Each control surface of a drone has its own servo, sunk into the wing or tail from below. The hole it goes in through must be closed flush, with only the servo's arm standing out. Datum: the servo's output axis; x across that axis, y along it, in mm.

- A nylon frame offers a flat recess from x -33.6 to 17.6 and y -44.6 to 10.6, 5.1 below the axis.
- The opening to be covered runs from x -23.3 to 7.3 and y -36.3 to 7, and widens to x -30.5 and 14.5 at the servo's tabs, between y -17.5 and -10.5, and to x ±9 at the arm.
- The frame has pilot holes for 2.2 thread-forming screws at x -29.5 and 13.5, y -40.5 and 6.5.
- The arm is 2 thick and 15 long, narrows from 7 to 5.2 wide, and swings 33° each way from straight down.
- Air flows past at up to 25 m/s.
- Depot staff take it off to change a servo.
- Four per aircraft, so 400 a year.

With four on each aircraft and only air pressure to bear, the cover should be the simplest thing that fits: a flat 1 mm polycarbonate plate, milled from sheet in one go with a 2 mm cutter. A laser would char its edges. Polycarbonate does not crack when a screw is overtightened, as a brittle sheet would.

It measures 50 x 54 mm, which leaves 0.6 mm all round in the recess, and its corners are rounded to 3 mm. Four 2.4 mm holes pass the 2.2 screws.

The arm's slot follows from the swing. The cover's outer face lies 6.1 mm below the axis. At 33° the arm's middle has moved 4 mm there, and its edge reaches about 7.5 mm. A slot 18 mm long gives 9 mm to each side. It is 4 mm wide, so the 2 mm arm has 1 mm on either side, and little air gets in.

The plate is the same from both faces, so one part turned over serves left and right.

CAD program (CadQuery, mm):

```python
"""Servo cover; x and y are from the servo's output axis, and z = 0 is the middle of the plate's thickness, 5.6 below that axis."""

import cadquery as cq

COVER_BOX, COVER_T, COVER_INSET = (-33, 17, -44, 10), 1, 3.5


def window(x, y, length, width, radius=1.6):
    """A rectangle with rounded corners, centred on (x, y)."""
    return cq.Sketch().push([(x, y)]).rect(length, width).reset().vertices().fillet(radius).reset()


def plate(sketch, thickness):
    """A flat piece about its own middle."""
    return cq.Workplane("XY").placeSketch(sketch).extrude(thickness / 2, both=True)


def cover_screws():
    x0, x1, y0, y1 = COVER_BOX
    return [(x, y) for x in (x0 + COVER_INSET, x1 - COVER_INSET) for y in (y0 + COVER_INSET, y1 - COVER_INSET)]


x0, x1, y0, y1 = COVER_BOX
cover = plate(window((x0 + x1) / 2, (y0 + y1) / 2, x1 - x0, y1 - y0, 3), COVER_T)

result = (
    cover
    .cut(plate(window(0, 0, 18, 4, 1.5), COVER_T))
    .cut(cq.Workplane("XY").pushPoints(cover_screws()).circle(1.2).extrude(COVER_T, both=True))
)
```
